- Carries the motor tower of a tabletop exerciser on two feet: one on the palm side, one behind the hand on the side away from the elbow.
- Datum: the screw nearer the elbow. x runs to the elbow, y to the back of the hand.
- Mates with a level flange above, underside 24 mm over the table, covering y −9 to +9. Two M4 screws at (0, 0) and (−27.5, 0).
- Each foot ends on a glued rubber pad, 10 mm in diameter and 3 mm high.
- Load: 100 N straight down at (−11, 3), when someone leans on the tower. Three more supports stand at (150, 82), (150, −37) and (−104, −55).
- Bare hands carry the device; it is used indoors and wiped down.
- Yearly need: 120.

One lasered and bent strip of 3 mm 5052-H32 makes both feet, so the two screws that hold the tower also hold the leg. The pads are centred at (0, −41.7) and (−93.8, 66.3). Five feet never bear evenly, so for each pad I take the three feet that load it most. With the far pad and the support at (150, 82), the front pad gets 60 N; with the supports at (150, −37) and (−104, −55), the far one gets 43 N.

The front stub is 15 mm wide. From the flange's edge to the pad is 33 mm, so 60 N gives 2.0 N m on 22.5 mm³: 87 MPa. The far branch leaves at 45° and is much longer, so I widen its root to 24 mm where it comes out from under the flange: 43 N × 81 mm = 3.5 N m on 36 mm³, or 97 MPa. Yield is 193 MPa, so the stub stays under half of it and the branch is at about half.

Each end drops at 45° and turns level again for its pad.

The model, in CadQuery:

```python
"""Front leg."""

import math
import cadquery as cq

SHEET = 3
BEND_R = 3
THIN = 2
M4_CLEAR = 4.5
BASE_LEVEL = 30
LEG_W = 15
FOOT_L = 14
FOOT_H = 3
FRONT_SCREW_GAP = 27.5
FRONT_STUB = 13
FRONT_SLOPE = 45
BRANCH_ANGLE, BRANCH_L, BRANCH_ROOT = 45, 65, 24


def sin(degrees):
    return math.sin(math.radians(degrees))


def cos(degrees):
    return math.cos(math.radians(degrees))


def polar(radius, degrees, about=(0, 0)):
    return about[0] + radius * cos(degrees), about[1] + radius * sin(degrees)


FRONT_LEVEL = BASE_LEVEL - 2 * SHEET


def folded_leg(level, slope):
    """Bends and flats that lead a leg along +x from its seat down to its foot, with the foot's corners rounded."""
    outer = BEND_R + SHEET
    drop = level - SHEET - FOOT_H - (2 * BEND_R + SHEET) * (1 - cos(slope))
    reach = (2 * BEND_R + SHEET) * sin(slope) + drop / math.tan(math.radians(slope))
    foot_top = FOOT_H - level + SHEET
    upper, lower = (0, -outer), (reach, foot_top + BEND_R)
    return (
        cq.Workplane("XZ")
        .moveTo(0, 0)
        .threePointArc(polar(outer, 90 - slope / 2, upper), polar(outer, 90 - slope, upper))
        .lineTo(*polar(BEND_R, 270 - slope, lower))
        .threePointArc(polar(BEND_R, 270 - slope / 2, lower), (reach, foot_top))
        .lineTo(reach + FOOT_L, foot_top)
        .lineTo(reach + FOOT_L, foot_top - SHEET)
        .lineTo(reach, foot_top - SHEET)
        .threePointArc(polar(outer, 270 - slope / 2, lower), polar(outer, 270 - slope, lower))
        .lineTo(*polar(BEND_R, 90 - slope, upper))
        .threePointArc(polar(BEND_R, 90 - slope / 2, upper), (0, -SHEET))
        .close()
        .extrude(LEG_W / 2, both=True)
        .edges("|Z and >X")
        .fillet(THIN)
    )


knee, branch = (-FRONT_SCREW_GAP, 0), 90 + BRANCH_ANGLE
slim, wide, waist = LEG_W / 2, BRANCH_ROOT / 2, BRANCH_L - LEG_W

seat = cq.Workplane("XY").center(-FRONT_SCREW_GAP / 2, 0).slot2D(FRONT_SCREW_GAP + LEG_W, LEG_W).extrude(-SHEET)
stub = cq.Workplane("XY").center(0, -FRONT_STUB / 2).rect(LEG_W, FRONT_STUB).extrude(-SHEET)
arm = (
    cq.Workplane("XY")
    .transformed(offset=(*knee, 0), rotate=(0, 0, branch))
    .polyline([(0, slim), (0, -slim), (wide, -wide), (waist, -slim), (BRANCH_L, -slim), (BRANCH_L, slim), (waist, slim), (wide, wide)])
    .close()
    .extrude(-SHEET)
)
leg = (
    seat.union(stub)
    .union(arm)
    .faces(">Z")
    .workplane(origin=(0, 0, 0))
    .pushPoints([(0, 0), knee])
    .hole(M4_CLEAR)
)

fold = folded_leg(FRONT_LEVEL, FRONT_SLOPE)
for point, heading in (((0, -FRONT_STUB), -90), (polar(BRANCH_L, branch, knee), branch)):
    leg = leg.union(fold.rotate((0, 0, 0), (0, 0, 1), heading).translate((*point, 0)))

result = leg
```
